Please design the upper shell of a pool cleaner's control box. Inside are a 230 V supply and a control board, and it can reach 60 °C; outside there is sun, rain and splashing.

All heights are from the joint's middle plane. A rubber gasket lies between the shells, and your rim ends at 1 mm on a rounded-square outline, 206 x 193 mm, which like the lower shell's is a little narrower toward -x. From below, four screw tubes come up to 28 mm, at x = ±52 and y = ±66. They bring 3.9 mm thread-forming screws that enter about 10 mm.

The control board, 56 x 76 mm, hangs at 48 mm with its parts facing down, on four 2.9 mm screws at x = ±23.5, y = ±33.5. A stick-on keypad 0.9 mm thick goes on top: 40 mm long, 60 mm wide at x = -46 and 88 mm at x = -6. Its flat tail passes inside near x = -35. We make 40,000 a year.

Mains parts inside decide the material: PC-ABS in a V0 grade, which goes out by itself and stays stiff at 60 °C. It must also be UV-stabilised for use outdoors: ordinary PC-ABS turns brittle in the sun, and a cracked shell would let water in to the mains. It is injection moulded, parted at the rim and fed beside the sealing face, so that the face stays clean.

The shell is a domed tray 61 mm high with 2.6 mm walls that lean inward all the way, so it draws easily and sheds water. Four bosses hang from the roof to 28 mm and meet the lower shell's tubes. Their 3.2 mm pilots are blind, so no screw breaks through the top.

Four smaller posts hold the board at 48 mm, about 11 mm under the ceiling, which gives its screws enough post to bite. The keypad lies in a recess 0.6 mm deep with 0.3 mm of play round it, so its edge can't easily be picked up. A 3 x 16 mm slot under the keypad lets the tail in; the keypad's glue seals it, and that seal is to be tested.

CAD program (CadQuery, mm):

```python
"""Box top."""

import math
import cadquery as cq

PILOT = 3.2
BOSS = 8
SMALL_PILOT = 2.4
SMALL_BOSS = 6
SEAT_DRAFT = 0.55  # on seats and bores
BOX_WALL = 2.6
BOX_HIGH = [(1, 103, 96), (20, 101, 94), (40, 93, 86), (55, 76, 71), (62, 58, 55)]
BOX_SCREWS = [(x, y) for x in (-52, 52) for y in (-66, 66)]
BOX_POST_Z = 28
KEYPAD = [(-46, -30, 18), (-6, -44, 4), (-6, 44, 4), (-46, 30, 18)]
CONTROL_Z = 48
CONTROL_HOLES = [(x, y) for x in (-23.5, 23.5) for y in (-33.5, 33.5)]


def tan(degrees):
    return math.tan(math.radians(degrees))


def polar(radius, degrees):
    return radius * math.cos(math.radians(degrees)), radius * math.sin(math.radians(degrees))


def posts(points, d, z0, z1, draft=0.6):
    """Rounds of diameter d at z0 that narrow toward z1 by their draft; a negative draft widens them."""
    long = z1 - z0
    cone = cq.Solid.makeCone(d / 2, d / 2 - long * tan(draft), long, cq.Vector(0, 0, z0))
    return cq.Workplane("XY").pushPoints(points).eachpoint(lambda loc: cone.moved(loc), True)


def box_wire(z, long, wide):
    """A rounded square, a little narrower toward -x."""
    row = []
    for c, s in (polar(1, a) for a in range(0, 360, 15)):
        r = (abs(c) ** 3.6 + abs(s) ** 3.6) ** (-1 / 3.6)
        row.append(cq.Vector(long * r * c, wide * r * s * (1 + 0.03 * r * c), z))
    return cq.Wire.assembleEdges([cq.Edge.makeSpline(row, periodic=True, parameters=list(range(25)))])


def box_body(inset):
    """The upper half, with its surface moved inward by inset."""
    rows, wires = BOX_HIGH, []
    for k, (z, long, wide) in enumerate(rows):
        before, after = rows[max(k - 1, 0)], rows[min(k + 1, len(rows) - 1)]
        lean = math.atan2(before[1] - after[1], abs(after[0] - before[0]))
        up, side = (1, 0.3) if k == len(rows) - 1 else (math.sin(lean) * bool(k), math.cos(lean))
        wires.append(box_wire(z - inset * up, long - inset * side, wide - inset * side))
    return cq.Workplane(obj=cq.Solid.makeLoft(wires))


top = BOX_HIGH[-1][0]

bosses = (
    box_body(BOX_WALL / 2)
    .intersect(
        posts(BOX_SCREWS, BOSS - 0.6, BOX_POST_Z, top, -0.6)
        .add(posts(CONTROL_HOLES, SMALL_BOSS - 0.4, CONTROL_Z, top, -0.6))
    )
    .cut(posts(BOX_SCREWS, PILOT, BOX_POST_Z, BOX_POST_Z + 23.5, SEAT_DRAFT))
    .cut(posts(CONTROL_HOLES, SMALL_PILOT, CONTROL_Z, top - BOX_WALL, SEAT_DRAFT))
)

keypad = (
    cq.Workplane("XY")
    .workplane(offset=top - 0.6)
    .polyline([(x, y) for x, y, _ in KEYPAD])
    .close()
    .offset2D(0.3, "intersection")
    .extrude(0.6)
    .edges("|Z").edges("<X")
    .fillet(KEYPAD[0][2] + 0.3)
    .edges("|Z").edges(">X")
    .fillet(KEYPAD[1][2] + 0.3)
)

# for the keypad's tail
tail = (
    cq.Workplane("XY", origin=(-35.5, 0, top - BOX_WALL))
    .rect(3, 16)
    .extrude(BOX_WALL)
    .edges("|Z")
    .fillet(1)
)

lid = box_body(0).cut(box_body(BOX_WALL)).union(bosses).cut(keypad).cut(tail)

result = lid
```
